This frame slides out of a gripper head and carries a row of six suction cups. An identical one at the other end, turned by half a turn, sends its own shafts through this one. Datum: middle of the deck, x across, y to the rear, z up; this one stands in front.

- Cups: G1/4 nipples from below at x = ±46, ±116 and ±186, y = -175, on a face at z = -133.
- Own 20 mm shafts end at y = -153, at x = 137 and -185, z = -26, with M16 threads. The other pair passes at x = -137 and 185.
- Own cylinder rod: M8 thread at least from y = -218 to -231 at x = 98, z = -26; it pushes 188 N. The other cylinder, 27 mm wide, passes at x = -98, with a hose elbow under it that reaches down to z = -60.
- Own 10 mm rack ends at y = -153, x = 16, z = -35; the other passes at x = -16, with a stop on its side, 15 mm high, that reaches to x = -2.5 with its screw.
- Inside: six ejectors 50 x 16 mm and a valve block 104 x 17 x 44 mm, all reachable from the front.
- On the wall: the valve block's M4 screws at x = ±41, z = -82, and a vacuum switch with M3 screws at x = 96, z = -54 and -66.
- On top: an M14 air elbow at x = -188, y = -190. The rear carrier also bears a position sensor, on M5 screws that would here be at x = -135, y = -171 and -205.
- Leads come in through 12 mm grommets: in front through the wall at x = -172, z = -76, on the rear carrier through the top, here x = 149, y = -190.
- Load: about 230 N while lifting. Lane: 500 mm. 24 a year.

Everything has to be reached from the front, so the carrier is a channel that opens forward: a wall at y = -153 for shafts and rack, and flanges above and below, 72 mm deep. The lower flange takes the cups in 13.5 mm holes.

Lips of 19 mm stiffen the flanges' front edges and leave a 95 mm opening between them. On the upper lip a tab reaches down to z = -38, so that the cylinder rod can bolt on at z = -26, within its thread's length.

For 230 N, 2 mm stainless 304 is enough. It is laser-cut and bent, with the lips first, because the flanges would later be in the way. A width of 430 mm covers the outer cups and leaves 35 mm a side in the lane.

Parts of the other carrier pass through clearance holes: 26 mm in the wall for shafts, 31 mm for the cylinder, with a 19 mm slot below it for the elbow, and a window of 26 x 19 mm for the rack and its stop.

CAD program (FreeCAD, mm):

```python
"""Carrier."""

import FreeCAD as App
import Part
from FreeCAD import Vector

CLEAR = {3: 3.4, 4: 4.5, 5: 5.5, 6: 6.6, 8: 9, 10: 11}
HALF_WIDE = 215
HEAD_HIGH = 133
ALU = 3
CUP_X = (-186, -116, -46, 46, 116, 186)
AXIS_Z = -26
SHAFT_D = 20
SHAFT_X = (137, -185)
SHAFT_THREAD = 16
CYLINDER_X = 98
CAP_OD = 27
MODULE = 1
PINION_TEETH = 24
RACK = 10
GUIDE = (62, 40, 37)
GUIDE_SLOT = (42.2, 10.2)
SHEET, WALL_Y, LIP_Y, LIP_HIGH, CARRIER_CUP_Y = 2, -153, -225, 19, -175
LIP_HOLES, LIP_HOLE_Z, ROD_TAB = (-205, -60, 60, 205), 11, (76, 126, -38)
RACK_GUARD = (-14, -52)
BULKHEAD, TOP_SLOT, TOP_HOLE, LEAD_HOLE_D = (-188, -190), (-171, -193, 7, 24), (149, -190), 12
WALL_HOLE = (-172, -76)
VALVE_Z = -88
VALVE_SCREW = (41, 6)
VACUUM_SWITCH = (96, -72)
SENSOR_FOOT = [(135, 171), (135, 205)]

PITCH_R = MODULE * PINION_TEETH / 2
RACK_X, RACK_Z = PITCH_R - MODULE + RACK / 2, -ALU - GUIDE[2] + GUIDE_SLOT[1] / 2
UP = Vector(0, 0, 1)
BACK = Vector(0, 1, 0)
SIDE = Vector(1, 0, 0)


def rounded_box(size, corner, radius, along):
    """A box from its low corner, with the four edges that run along a direction rounded."""
    box = Part.makeBox(*size, corner)
    edges = [e for e in box.Edges if abs(e.tangentAt(e.FirstParameter).dot(along)) > 0.9]
    return box.makeFillet(radius, edges)


def wall_window(x, z, wide, high, radius):
    """A rounded window through the wall, centred on x, z."""
    return rounded_box((wide, SHEET, high), Vector(x - wide / 2, WALL_Y - SHEET, z - high / 2), radius, BACK)


def drill(points, d, deep, up=UP):
    """Holes from points on a face that looks along up."""
    return [Part.makeCylinder(d / 2, deep, Vector(*p) - up * deep, up) for p in points]


def half_turn(points):
    return [(-p[0], -p[1], *p[2:]) for p in points]


def valve_screws():
    return [(side * VALVE_SCREW[0], VALVE_Z + VALVE_SCREW[1]) for side in (1, -1)]


def switch_screws():
    return [(VACUUM_SWITCH[0], VACUUM_SWITCH[1] + dz) for dz in (6, 18)]


def wall(points):
    return [(x, WALL_Y, z) for x, z in points]


def lip(points):
    return [(x, LIP_Y + SHEET, z) for x, z in points]


# bent sheet, open between the lips; the inside radius is one thickness
deep = WALL_Y - LIP_Y
outside = rounded_box((2 * HALF_WIDE, deep, HEAD_HIGH),
                      Vector(-HALF_WIDE, LIP_Y, -HEAD_HIGH), 2 * SHEET, SIDE)
inside = rounded_box((2 * HALF_WIDE, deep - 2 * SHEET, HEAD_HIGH - 2 * SHEET),
                     Vector(-HALF_WIDE, LIP_Y + SHEET, SHEET - HEAD_HIGH), SHEET, SIDE)
opening = Part.makeBox(2 * HALF_WIDE, SHEET, HEAD_HIGH - 2 * LIP_HIGH,
                       Vector(-HALF_WIDE, LIP_Y, LIP_HIGH - HEAD_HIGH))
part = outside.cut(inside).cut(opening)

# rod tab
x0, x1, low = ROD_TAB
tab = Part.makeBox(x1 - x0, SHEET, -LIP_HIGH - low, Vector(x0, LIP_Y, low))
tab = tab.makeFillet(3, [e for e in tab.Edges
                         if abs(e.tangentAt(e.FirstParameter).dot(BACK)) > 0.9
                         and abs(e.CenterOfMass.z - low) < 0.01])
part = part.fuse(tab).removeSplitter()

# lips: the rod, what passes from the other carrier, and spare holes for a cover
holes = drill(lip([(CYLINDER_X, AXIS_Z)]), CLEAR[8], SHEET, BACK)
holes += drill(lip([(-x, AXIS_Z) for x in SHAFT_X]), SHAFT_D + 4, SHEET, BACK)
holes += drill(lip([(-CYLINDER_X, AXIS_Z)]), CAP_OD + 4, SHEET, BACK)
holes += drill(lip([(x, z) for x in LIP_HOLES for z in (-LIP_HOLE_Z, LIP_HOLE_Z - HEAD_HIGH)]), CLEAR[4], SHEET, BACK)
part = part.cut(holes)

# wall
holes = drill(wall([(x, AXIS_Z) for x in SHAFT_X]), SHAFT_THREAD + 0.5, SHEET, BACK)
holes += drill(wall([(-x, AXIS_Z) for x in SHAFT_X]), SHAFT_D + 6, SHEET, BACK)
holes += drill(wall([(RACK_X, RACK_Z)]), CLEAR[5], SHEET, BACK)
holes += drill(wall([WALL_HOLE]), LEAD_HOLE_D, SHEET, BACK)
holes += drill(wall([(CYLINDER_X, AXIS_Z)]), 16, SHEET, BACK)
holes += drill(wall(valve_screws()), CLEAR[4], SHEET, BACK)
holes += drill(wall(switch_screws()), CLEAR[3], SHEET, BACK)
holes += drill(wall([(-CYLINDER_X, AXIS_Z)]), CAP_OD + 4, SHEET, BACK)
part = part.cut(holes)
part = part.cut(wall_window(-CYLINDER_X, AXIS_Z - 20, 19, 34, 4))
part = part.cut(wall_window(RACK_GUARD[0] + 2, RACK_Z, 26, 19, 2))

# flanges
holes = drill([(x, CARRIER_CUP_Y, SHEET - HEAD_HIGH) for x in CUP_X], 13.5, SHEET)
holes += drill([(*BULKHEAD, 0)], 14.3, SHEET)
holes += drill([(*TOP_HOLE, 0)], LEAD_HOLE_D, SHEET)
holes += drill([(*p, 0) for p in half_turn(SENSOR_FOOT)], CLEAR[5], SHEET)
x, y, wide, long = TOP_SLOT
holes.append(Part.makeBox(wide, long, SHEET, Vector(x - wide / 2, y - long / 2, -SHEET)))
part = part.cut(holes)

result = part.removeSplitter()
Part.show(result)
```
